The lift rails of a palletizer need a straight, flat seat on a raw rectangular tube, which is neither. Each rail is 2,600 mm long and 28 mm wide, with 33 M8 screws at 80 mm pitch. Three equal pads, end to end, are to carry it.

Take the rail's centreline on the tube's face as datum. The tube's wall is 8 mm and may be tapped together with the pad. Its flat face ends 18 mm outboard of the centreline. The M8 × 30 screws have 14 mm of rail under their heads.

A carriage can pull or push with 13 kN on about one screw pitch, and with about 1 kN sideways. The rail must go back to the same line after a change. We need 360 pads a year.

Flatness has to come after welding, since welding bends both tube and pad. So the pad is a sawn S235 bar, welded on oversize. Its seat is then milled in one set-up with the other pads.

The finished pad is 880 × 32 mm: eleven screw pitches long, with the end holes 40 mm from the ends so that the pitch runs on across each joint. The seat is 28 mm wide, like the rail. Beside it a shoulder 4 mm wide stands 3 mm high. The rail is pushed against it, which sets its line and takes the sideways load.

The outer edge lies 14 mm from the centreline, leaving 4 mm of flat tube for the weld. At 10 mm thick, pad and wall offer 18 mm of thread, and the screws use 16. The milled faces stay free of paint.

The part in build123d (millimetres):

```python
"""Lift pad."""

from collections import namedtuple
from build123d import *

UP = (Align.CENTER, Align.CENTER, Align.MIN)
DOWN = (Align.CENTER, Align.CENTER, Align.MAX)
FLIP = Rot(180, 0, 0)


def grid(xs, ys):
    return [(x, y) for x in xs for y in ys]


def row(count, pitch, middle=0):
    return [middle + (k - (count - 1) / 2) * pitch for k in range(count)]


Guide = namedtuple("Guide", "width high waist pitch screw sink top gap block_w block_l steel_l along across deep")
GUIDE_30 = Guide(28, 26, 20.5, 80, 8, 12, 45, 6, 60, 97.4, 70, 40, 40, 10)
Pad = namedtuple("Pad", "length width thick edge shoulder")  # edge: from its screws to the datum shoulder
SHOULDER_H = 3
PAD_T = 10
LIFT_RAIL_L = 2600
LIFT_PAD, LIFT_PADS = Pad(880, 32, PAD_T, GUIDE_30.width / 2, 4), 3
LIFT_RAIL_HOLES = row(LIFT_RAIL_L // GUIDE_30.pitch + 1, GUIDE_30.pitch)


def seats(points, z=0, on=Location(), under=False):
    """Places on a face at height z, each with its z axis out of that face."""
    return [on * Pos(x, y, z) * (FLIP if under else Location()) for x, y in points]


def holes(places, diameter, depth):
    with Locations(*places):
        Cylinder(diameter / 2, depth, align=DOWN, mode=Mode.SUBTRACT)


def brick(length, width, start, end, mode=Mode.ADD, at=Location()):
    with Locations(at * Pos(0, 0, start)):
        Box(length, width, end - start, align=UP, mode=mode)


size = LIFT_PAD
spots = row(len(LIFT_RAIL_HOLES) // LIFT_PADS, GUIDE_30.pitch)
screw = GUIDE_30.screw

back = size.edge + size.shoulder
with BuildPart() as pad:
    brick(size.length, size.width, 0, size.thick, at=Pos(0, back - size.width / 2))
    brick(size.length, size.shoulder, 0, size.thick + SHOULDER_H, at=Pos(0, back - size.shoulder / 2))
    holes(seats(grid(spots, (0,)), size.thick), screw, size.thick)

result = pad.part
```
